Under a toy robot's belly, a carrier plate hangs on the lower end of an acetal stem. The stem turns with the body and the carrier does not. Your part holds the carrier up on the stem and covers its ribbed centre to at least 13 mm radius.

Heights are from the stem's end face, z = 0, up positive. The stem is 6 mm thick there, with two flats 4.1 mm apart over its last 1.5 mm, and a central 1.75 mm bore 6.5 mm deep. A steel washer, 12 x 6.4 x 1.6 mm, lies between your part and the carrier's hub, whose underside is at z 1.7. Beyond 6.6 mm radius, the carrier's ribs reach down to z -0.7. Keep above z -5 for floor clearance.

The carrier pulls down with 5.5 N at every other step, and its drag must not undo the fastening. Yearly need: 50,000.

A single screw up the stem is the simplest hold, but the carrier's drag would work it loose. Two lugs therefore stand on the disc inside the washer, 4.15 mm apart, and embrace the stem's flats. They are 1.3 mm high, lower than the washer, so that they don't touch the carrier.

The washer lies on an 11.6 mm hub at z = 0. Around it the disc drops to a 1.5 mm floor and rises again to a rim at z -1.4, 0.7 mm below the ribs. It needs that room: when the carrier pulls down it sinks 0.1 mm onto the washer, and a stock M6 washer may be only 1.4 mm thick, which lets the ribs down to z -1.0. They would run 0.1 mm into a rim at z -0.9; this one leaves 0.4 mm even then. At 31 mm across it covers the carrier's centre.

The screw is a 2.2 x 6.5 mm tapping screw with a head 4.2 mm wide and 1.8 mm high. The head sits in a 7.2 mm recess and stays above the underside at z -3.5. It bears on 1.5 mm of plastic: 5.5 N over a shear area of π x 4.2 x 1.5 = 20 mm² is 0.3 MPa. ABS is ample, and the piece comes out of a plain two-part mould.

The part in FreeCAD (millimetres):

```python
"""Bottom disc."""

import math
import FreeCAD as App
import Part
from FreeCAD import Vector

PIN_DRAFT = 0.6
WALL = 1.5
WIDE_HEAD = 6.5
SCREW_HOLE = 2.4
STEM_FLATS = 4.1
WASHER_T = 1.6
DISC_R, DISC_H, DISC_RIM = 15.5, 3.5, 1.4  # the rim clears the carrier's ribs even on a 1.4 mm washer


def lean(height, draft):
    return abs(height) * math.tan(math.radians(draft))


# z = 0 is the washer's seat
profile = [(0, 0), (5.8, 0), (5.9, WALL - DISC_H), (DISC_R - WALL - 0.1, WALL - DISC_H), (DISC_R - WALL, -DISC_RIM),
           (DISC_R, -DISC_RIM), (DISC_R - 0.1, -DISC_H), (0, -DISC_H), (0, 0)]
face = Part.Face(Part.makePolygon([Vector(r, 0, z) for r, z in profile]))
disc = face.revolve(Vector(0, 0, 0), Vector(0, 0, 1), 360)
bottom = [e for e in disc.Edges if isinstance(e.Curve, Part.Circle) and abs(e.CenterOfMass.z + DISC_H) < 0.01]
disc = disc.makeFillet(0.8, bottom)

# two lugs on the stem's flats take the drag, so that the screw doesn't
lug_h = WASHER_T - 0.3
lugs = Part.makeCylinder(6.25 / 2, lug_h)
lugs = lugs.makeChamfer(0.2, [e for e in lugs.Edges if e.CenterOfMass.z > lug_h - 0.01])
flats = STEM_FLATS + 0.05
lugs = lugs.cut(Part.makeBox(flats, 8, WASHER_T, Vector(-flats / 2, -4, 0)))
disc = disc.fuse(lugs).removeSplitter()

head_r, head_h = (WIDE_HEAD + 0.7) / 2, DISC_H - WALL
disc = disc.cut(Part.makeCone(head_r, head_r - lean(head_h, PIN_DRAFT), head_h, Vector(0, 0, -DISC_H)))
disc = disc.cut(Part.makeCone(SCREW_HOLE / 2 - lean(WALL, PIN_DRAFT), SCREW_HOLE / 2, WALL, Vector(0, 0, -WALL)))

result = disc
Part.show(result)
```
